Under a rover's 3 mm deck we need a frame that carries two flush 3 mm hatches and seals them against rain. Datum: the middle of the deck's opening, x 156 long, y 166 wide. The hatches meet at y = -12.

M3 screws come from above. Deck: x ±85 at y 0 and ±60; x 0 and ±55 at y ±90. Small hatch: x 0 and ±38 at y -76 and -19; x ±71 at y -60 and -32. Large hatch: x ±72 at y -6 and 77. One 3 mm foam gasket lies between frame and plates and must be squeezed to 2, however hard the screws are turned.

Fuses at x -60 to 55, y -65 to -30 must be reachable. Connectors and screw heads hang from the large hatch at x -63 to 61, y 4 to 69, and an aerial jack of 6.35 mm at (72, 3). Below the deck 8 mm is free. A hand may press with 100 N. Forty a year.

Squeeze is the main point, so the frame sets it itself. At each of the 26 screws stands a boss, 6 mm across and 2 mm high, on which deck or hatch comes to rest. Near the screws the foam is then 2 mm thick whatever the torque. Along the large hatch's long edges, where screws are far apart, I expect the plate to lift by 0.2 mm, which still leaves 0.8 mm of squeeze.

I cut the outline and both openings by laser from 8 mm 6061 plate, then mill both faces down round the bosses to 4 mm. Upper boss and plate together give 6 mm of M3 thread. A second boss under each screw, 1.8 mm high, closes it. At the screws the frame so uses 7.8 of the 8 mm under the deck, and elsewhere 6.

The foam seals the seams, but not the screws. Rain that stands on a screw head can creep down the thread, and 26 threads right through the frame would lead it into the rover. So they end blind. A countersunk M3 x 8 reaches 5 mm below deck or hatch. The core hole is 7.2 mm deep, with a flat end, so that a bottoming tap can cut the 6 mm of thread. Upper boss and plate alone are 1.2 mm too thin for that hole; the lower boss leaves a floor of 0.6 mm under it. The heads need no sealant, but water can stand in the holes, so the screws go in greased.

The frame is 184 x 194 mm. It reaches 14 mm out under the deck and 13 mm in under the hatches, so the gasket bridges the seam with room for screws on both sides. A 26 mm bar carries the joint between the hatches. The openings, 130 x 45 and 130 x 69 mm, leave fuses and connectors free. The aerial jack falls on the border, so it gets a 7 mm hole.

The part in CadQuery (millimetres):

```python
"""Hatch frame."""

import cadquery as cq

HATCH_L = 156
HATCH_W = 166
HATCH_SPLIT = -12
FRAME_T, FRAME_OUT, FRAME_IN = 4, 14, 13
HATCH_GAP, FRAME_BOSS, JACK_HOLE = 2, 6, 7  # a boss at each screw sets the squeeze of the foam under the hatches
FRAME_FOOT, FRAME_THREAD, FRAME_CORE = 1.8, 6, (2.5, 7.2)  # the boss goes on below the frame, where it closes the thread against rain
FRAME_SCREWS = [(x, y) for x in (-85, 85) for y in (-60, 0, 60)] + [(x, y) for x in (-55, 0, 55) for y in (-90, 90)]
BLANK_SCREWS = [(x, y) for x in (-38, 0, 38) for y in (-76, -19)] + [(x, y) for x in (-71, 71) for y in (-60, -32)]
HATCH_SCREWS = [(x, y) for x in (-72, 72) for y in (-6, 77)]
AERIAL_AT = (72, 3)


def hatch_block(y0, y1, inset, thick, r=3):
    return (
        cq.Workplane("XY", origin=(0, (y0 + y1) / 2, 0))
        .box(HATCH_L - 2 * inset, y1 - y0 - 2 * inset, thick, centered=(True, True, False))
        .edges("|Z")
        .fillet(r)
    )


FRAME_HOLES = FRAME_SCREWS + BLANK_SCREWS + HATCH_SCREWS


def hatch_layer(thick):
    return (
        hatch_block(-HATCH_W / 2, HATCH_W / 2, -FRAME_OUT, thick, 8)
        .cut(hatch_block(-HATCH_W / 2, HATCH_SPLIT, FRAME_IN, thick))
        .cut(hatch_block(HATCH_SPLIT, HATCH_W / 2, FRAME_IN, thick))
        .cut(cq.Workplane("XY").moveTo(*AERIAL_AT).circle(JACK_HOLE / 2).extrude(thick))
    )


bosses = (
    cq.Workplane("XY", origin=(0, 0, -FRAME_FOOT))
    .pushPoints(FRAME_HOLES)
    .circle(FRAME_BOSS / 2)
    .extrude(FRAME_FOOT + FRAME_T + HATCH_GAP)
)
frame = hatch_layer(FRAME_T).union(bosses)

for d, depth in ((3, FRAME_THREAD), FRAME_CORE):
    frame = frame.cut(
        cq.Workplane("XY", origin=(0, 0, FRAME_T + HATCH_GAP))
        .pushPoints(FRAME_HOLES)
        .circle(d / 2)
        .extrude(-depth)
    )

result = frame
```
